At each end of a router table's fence, a block is clamped to the side rail and holds a thumbwheel that moves the fence finely. Datum: the clamp bolt's axis and the rail's top, which is level with the worktop inboard.

The M8 clamp bolt passes down into the rail. The brass wheel is 27 mm across and 10 mm thick. It runs on an M6 screw parallel to the rail, 26 mm inboard and 15 mm up, and pushes either way with up to 150 N. Fingers must reach it. A steel strap from the fence lies on the block at 22 mm.

The fence's rear edge rests 42 mm in front of the bolt and must come 20 mm nearer, with a 5.2 mm nut between. One fence end may lead the other, which shifts the bolt 1 mm across. Quantity 3,000 a year, for a dusty shop.

The strap sets the height at 22 mm, and the approaching nut allows 42 - 20 - 5.2 = 16.8 mm in front of the bolt. I make the block 30 mm along the rail, 15 mm each way. It is sawn from 50 x 22 mm 6061 bar, then milled and drilled.

A 10.2 mm gap, open at the inboard end and through the full height, takes the wheel with 0.2 mm of end play. The wheel stands 6.5 mm above the block and 1.5 mm beyond its end, so fingers find it. The screw passes through a 6.2 mm bore.

Each cheek beside the gap is 9.9 mm thick. A 150 N push, 17 mm from the gap's end, bends it with 150 x 17 / 359 = 7 MPa. The clamp hole is a slot, 9 mm wide and 12 mm long across the rail, which allows the skew.

CAD program (OpenSCAD, mm):

```openscad
// Adjuster block.

$fn = 96;

CLEAR_8 = 9;  // clearance hole
SWIVEL = 3;
BLOCK_L = 30;
BLOCK_H = 22;
BLOCK_IN = 38;
BLOCK_OUT = 12;
STUD_X = 26;
STUD_Z = 15;
STUD_BORE = 6.2;
WHEEL_D = 27;
WHEEL_T = 10;
WHEEL_PLAY = 0.2;
eps = 0.01;

module wheel_gap() {
    x0 = -BLOCK_IN - 10;
    x1 = WHEEL_D / 2 + 3.5 - STUD_X;
    translate([(x0 + x1) / 2, 0, -eps])
        linear_extrude(BLOCK_H + 2 * eps)
            offset(r = 4.5) offset(delta = -4.5)
                square([x1 - x0, WHEEL_T + WHEEL_PLAY], center = true);
}

module block() {
    rotate([90, 0, 0])
        linear_extrude(BLOCK_L, center = true)
            difference() {
                translate([-BLOCK_IN, 0])
                    square([BLOCK_IN + BLOCK_OUT, BLOCK_H]);
                translate([-STUD_X, STUD_Z])
                    circle(d = STUD_BORE);
            }
}

module swivel_slot() {
    translate([0, 0, -eps])
        linear_extrude(BLOCK_H + 2 * eps)
            hull()
                for (side = [-1, 1])
                    translate([side * SWIVEL / 2, 0])
                        circle(d = CLEAR_8);
}

difference() {
    block();
    wheel_gap();
    swivel_slot();
}
```
